Two swinging blades of a small rotor are carried by this piece, which sits on the driven shaft and turns at up to 10,000 rpm with 2.6 N mm. With the shaft's top end as zero, its 1.3 mm seat runs down to -2.7 mm, with a knurl 0.05 mm proud from -0.3 to -2.3 mm, and below lie a bush at -2.9 mm and the pod's top at -2.4 mm, with a 3.8 mm well round the shaft. The blades have eyes 5 mm across, 2.25 mm high with 3.1 mm bores, pivot 5 mm each side of the axis from +0.9 mm up, pull outward with 5 N each and must swing at least 62° one way and 115° the other; a plate above them starts at +3.3 mm, has a 4.4 mm pad in its middle down to +2.85 mm and 3.0 mm sockets 0.4 mm deep over the pivots, and is held by one central 1.2 mm screw from above. The yearly need is 400,000.

Pins, plate and shaft seat are one PA6 moulding, tough enough for the press fit and for blades that strike things. Two pins of 2.9 mm leave the blades 0.2 mm of play. They run on into the upper plate's sockets, so each is held at both ends against the 5 N pull, and they are cored at 1.1 mm to keep the plastic thin.

A plate 1.3 mm thick and 15.8 mm long joins them. The bore of 1.24 mm is 2.6 mm deep and, less its 0.2 mm lead-in and the 0.1 mm chamfer on the shaft's end, grips the 1.3 mm seat over 2.3 mm, and a boss dips into the pod's well to gain that length. Where the bore steps down to the screw's 0.95 mm pilot, the shaft's end stops the press.

The 3.3 mm post in the middle takes the screw and carries the upper plate, so tightening doesn't pinch the blades. Post and plate edge also end the blades' swing.

CAD program (CadQuery, mm):

```python
"""Lower hub, the right way up. The shaft's top end, the brief's zero, lies at z = 12.8."""

import cadquery as cq
from math import radians, tan

DRAFT = 0.6
LEAN = tan(radians(DRAFT))
PLAY = 0.2
GAP = 0.1
LEAD_IN = 0.3
PILOT_D = 0.95
KNURL_PRESS = 0.06
SHAFT_Z1 = 12.8
HUB_SEAT_D = 1.3
HUB_SEAT_Z = 10.1
HUB_L, HUB_W, HUB_END_W, HUB_CORNER_R, HUB_EDGE_R = 15.8, 6.2, 4.8, 1.9, 0.35
HUB_BOSS_Z = HUB_SEAT_Z + GAP
HUB_BOSS_D = 3.3
HUB_POST_D = 3.3
HUB_POST_Z = 15.65
LOWER_PLATE_Z = 12.3
BLADE_GAP_Z = 13.6
UPPER_PLATE_Z = 16.1
BLADE_PIVOT, BLADE_PIN_D, BLADE_PIN_SEAT, BLADE_PIN_CORE = 5, 2.9, 0.4, 1.1


def pair(point):
    return [point, (-point[0], *point[1:])]


def turned(points):
    return cq.Workplane("XZ").polyline(points).close().revolve(360, (0, 0), (0, 1))


def pin(d, start, end, way=1, tip=0):
    """A round post or hole along z with draft from start to end, and a chamfer there."""
    r, end_r, back = d / 2, d / 2 - way * LEAN * abs(end - start), tip if end < start else -tip
    corner = [(end_r, end + back), (end_r - tip, end)] if tip else [(end_r, end)]
    return turned([(0, start), (r, start), *corner, (0, end)])


def bore(d, mouth, end, lead_in=0.15):
    """A straight hole along z, with a lead-in at its mouth."""
    inward = lead_in if end > mouth else -lead_in
    return turned([(0, mouth), (d / 2 + lead_in, mouth), (d / 2, mouth + inward), (d / 2, end), (0, end)])


BLADE_PINS = pair((BLADE_PIVOT, 0))

x, y, bulge = HUB_L / 2, HUB_END_W / 2, HUB_W / 2
part = (
    cq.Workplane("XY", origin=(0, 0, LOWER_PLATE_Z))
    .moveTo(-x, -y)
    .threePointArc((0, -bulge), (x, -y))
    .lineTo(x, y)
    .threePointArc((0, bulge), (-x, y))
    .close()
    .extrude(BLADE_GAP_Z - LOWER_PLATE_Z)
    .edges("|Z")
    .fillet(HUB_CORNER_R)
    .faces("<Z")
    .edges()
    .fillet(HUB_EDGE_R)
)
part = part.union(pin(HUB_BOSS_D, LOWER_PLATE_Z, HUB_BOSS_Z, tip=LEAD_IN))
part = part.union(pin(HUB_POST_D, BLADE_GAP_Z, HUB_POST_Z, way=0, tip=GAP))
# the step between the shaft's bore and the screw's ends the press
part = part.cut(bore(HUB_SEAT_D - KNURL_PRESS, HUB_BOSS_Z, SHAFT_Z1, PLAY))
part = part.cut(bore(PILOT_D, HUB_POST_Z, SHAFT_Z1, GAP))

blade_pin = pin(BLADE_PIN_D, BLADE_GAP_Z, UPPER_PLATE_Z + BLADE_PIN_SEAT, way=0, tip=GAP)
blade_pin_core = pin(BLADE_PIN_CORE, LOWER_PLATE_Z, HUB_POST_Z)
for px, py in BLADE_PINS:
    part = part.union(blade_pin.translate((px, py, 0)))
    part = part.cut(blade_pin_core.translate((px, py, 0)))

result = part
```
